Two of these go into every model aeroplane, 12,000 a year, one behind each motor. The part joins the motor to the plastic nacelle on the wing. Datum: the motor's axis; x sideways, y up.

- Motor: 28 across, runs hot. Four M3 threads at x ±9.5 and at y ±8.
- Nacelle: four cored holes for 2.2 tapping screws at x ±15, y ±9. Its front is about 35 wide.
- Three motor wires, each 2.2 thick, leave the motor's base at x -6.6, y -6.3 and go straight back. They already carry a plug of 12 x 4.6. A split nylon bush, 6.1 outside, will guard them.
- Load: up to 25 N of thrust and 0.3 N m of torque, with vibration.
- The same part must serve left and right.

Heat and vibration speak against plastic here, and a flat part at 12,000 a year suits a die. I stamp it from 2 mm aluminium 5052-H32 and anodise it.

The outline is an X about 37 wide, with an ear round each nacelle screw and a waist of 28 between them. At 25 N each ear carries 6.3 N. Over the 10.5 mm between motor screw and nacelle screw that makes 66 N mm, or 13 MPa in an ear 7.8 wide.

The motor's holes are 3.2, the nacelle's 2.4, and there is a 7 mm hole in the middle. The wires' hole is 6.2, for the bush. Their plug can't pass through it, so a slit 2.8 wide runs from the hole to the lower edge and the wires are laid in sideways. One keyhole-shaped punch cuts both.

At least 2.1 of metal stays between neighbouring holes, a little more than the sheet's thickness, which keeps the punching clean.

CAD program (CadQuery, mm):

```python
"""Cross plate."""

import cadquery as cq

CROSS_T = 2
CROSS_HOLES = [(sx * 15, sz * 9) for sx in (1, -1) for sz in (1, -1)]
MOTOR_HOLES = [(9.5, 0), (0, 8), (-9.5, 0), (0, -8)]  # the 16 x 19 cross of a 2216 motor


def both(half):
    """A symmetric outline from its one side."""
    return half + [(-x, y) for x, y in reversed(half)]


CROSS_OUTLINE = both([(9.5, -12.6), (18.6, -13.4), (18.6, -5.6), (14, -3), (14, 3), (18.6, 5.6), (18.6, 13.4), (9.5, 12.6)])
CORNER_R, WAIST_R = 3.6, 2
LEAD_HOLE, LEAD_HOLE_D, LEAD_SLIT = (-6.6, -6.3), 6.2, 2.8  # behind a window in the motor's base; the wires are laid in through the slit


def make_cross_plate():
    plate = cq.Workplane("XY").polyline(CROSS_OUTLINE).close().extrude(CROSS_T)
    plate = plate.edges("|Z").edges(">Y or <Y").fillet(CORNER_R)
    plate = plate.edges("|Z").edges(cq.selectors.BoxSelector((-20, -6, -1), (20, 6, CROSS_T + 1))).fillet(WAIST_R)

    for points, d in [([(0, 0)], 7), ([LEAD_HOLE], LEAD_HOLE_D), (MOTOR_HOLES, 3.2), (CROSS_HOLES, 2.4)]:
        plate = plate.cut(cq.Workplane("XY").pushPoints(points).circle(d / 2).extrude(CROSS_T))

    slit = cq.Workplane("XY").center(*LEAD_HOLE).center(0, -5).rect(LEAD_SLIT, 10).extrude(CROSS_T)
    return plate.cut(slit)


result = make_cross_plate()
```
